Near the top of a lift column, a visible ring hides the joint between a sleeve, Ø220 mm, and a cover of Ø256 mm that turns above it by 90° each way. The ring rises with the sleeve and doesn't turn. Heights are taken from the level of four M4 threads in an aluminium disc just inside the sleeve's 3 mm wall, at 65° from the front-to-back line and every 90° on. The turning cover starts 28 mm above that level. With the lift at its lowest, the round tip of a fixed hook, Ø12 mm, is centred 53 mm below it and 146 mm from the axis, and a finger's 25 mm must stay free. Only hands and disinfectant touch the ring. Yearly need: 100.

The ring carries no load but has to look like part of the cover above, so it has the same Ø256 outside. It is an open channel: a 3 mm floor that reaches in to the sleeve with 0.7 mm of play, and a 3 mm outer wall.

It runs from 26 mm below the screws to 25 mm above them. That leaves a 3 mm seam under the turning cover and 27 mm to the hook.

Four bosses, Ø14, bridge the 15 mm between wall and sleeve but for 0.6 mm of play, or 0.9 mm in the widest ring. The screws draw the wall in by that much, which is little beside the 3 mm seam. Their heads sink 12 mm into 8.5 mm holes, out of sight and reach. Bosses inside a closed ring would need a mould with slides, which 100 a year can't pay for. Sintered nylon needs no tool, and is smoothed and painted. But it holds only about 0.3%, so Ø220 can come out 0.7 mm too small, and with 0.6 mm of play on the diameter some rings wouldn't go over the sleeve. So the floor's bore is Ø221.4 mm and the bosses' ends lie on Ø221.2 mm, which leaves the smallest ring 0.5 mm of play on the diameter. Both are left unpainted.

CAD program (build123d, mm):

```python
"""Collar. z runs up the column's axis from the floor, and the screws lie at z = 973."""

import math
from build123d import *

CLEAR = {3: 3.4, 4: 4.5, 5: 5.5, 6: 6.6, 8: 9.0, 10: 11.0, 12: 13.5}
SLEEVE_D = 256
INNER_D = 220
COVER_SCREW_ANGLE = 65
COLLAR_Z, COLLAR_TOP, WALL = 947, 998, 3
FLOOR_PLAY, BOSS_PLAY = 0.7, 0.6  # to the sleeve, on each side: a sintered ring can come out 0.35 too tight there
HOUSING_TOP = 968
DECK_T = 10
HIGH = (Align.CENTER, Align.CENTER, Align.MAX)
Z = Vector(0, 0, 1)


def polar(length, angle):
    return Vector(length * math.cos(math.radians(angle)), length * math.sin(math.radians(angle)))


def facing(at, way):
    """A place whose z points out of the work."""
    return Plane(origin=at, z_dir=way).location


def around(d, z, angles):
    return [facing(polar(d / 2, a) + z * Z, polar(1, a)) for a in angles]


COVER_ANGLES = [COVER_SCREW_ANGLE + 90 * k for k in range(4)]


def holes(places, d, depth, above=0.0):
    """Flat-bottomed or through holes, down each place's z."""
    with Locations(*[p * Pos(0, 0, above) for p in places]):
        Cylinder(d / 2, depth + above, align=HIGH, mode=Mode.SUBTRACT)


def turned(profile):
    """Revolves (diameter, z) points about z; a third number is the radius of the arc that leads to its point."""
    with BuildSketch(Plane.XZ) as half:
        with BuildLine():
            for a, b in zip(profile, profile[1:] + profile[:1]):
                ends = (a[0] / 2, a[1]), (b[0] / 2, b[1])
                RadiusArc(*ends, -b[2]) if len(b) == 3 else Line(*ends)
        make_face()
    revolve(half.sketch, Axis.Z)


DECK_SCREW_Z = HOUSING_TOP + DECK_T / 2

with BuildPart() as collar:
    turned([(INNER_D + 2 * FLOOR_PLAY, COLLAR_Z), (SLEEVE_D - 6, COLLAR_Z), (SLEEVE_D, COLLAR_Z + 3, 3), (SLEEVE_D, COLLAR_TOP), (SLEEVE_D - 2 * WALL, COLLAR_TOP),
            (SLEEVE_D - 2 * WALL, COLLAR_Z + WALL), (INNER_D + 2 * FLOOR_PLAY, COLLAR_Z + WALL)])
    with Locations(*around(SLEEVE_D - WALL, DECK_SCREW_Z, COVER_ANGLES)):
        Cylinder(7, (SLEEVE_D - WALL - INNER_D) / 2 - BOSS_PLAY, align=HIGH)
    holes(around(SLEEVE_D, DECK_SCREW_Z, COVER_ANGLES), CLEAR[4], 20)
    holes(around(SLEEVE_D, DECK_SCREW_Z, COVER_ANGLES), 8.5, 12)

result = collar.part
```
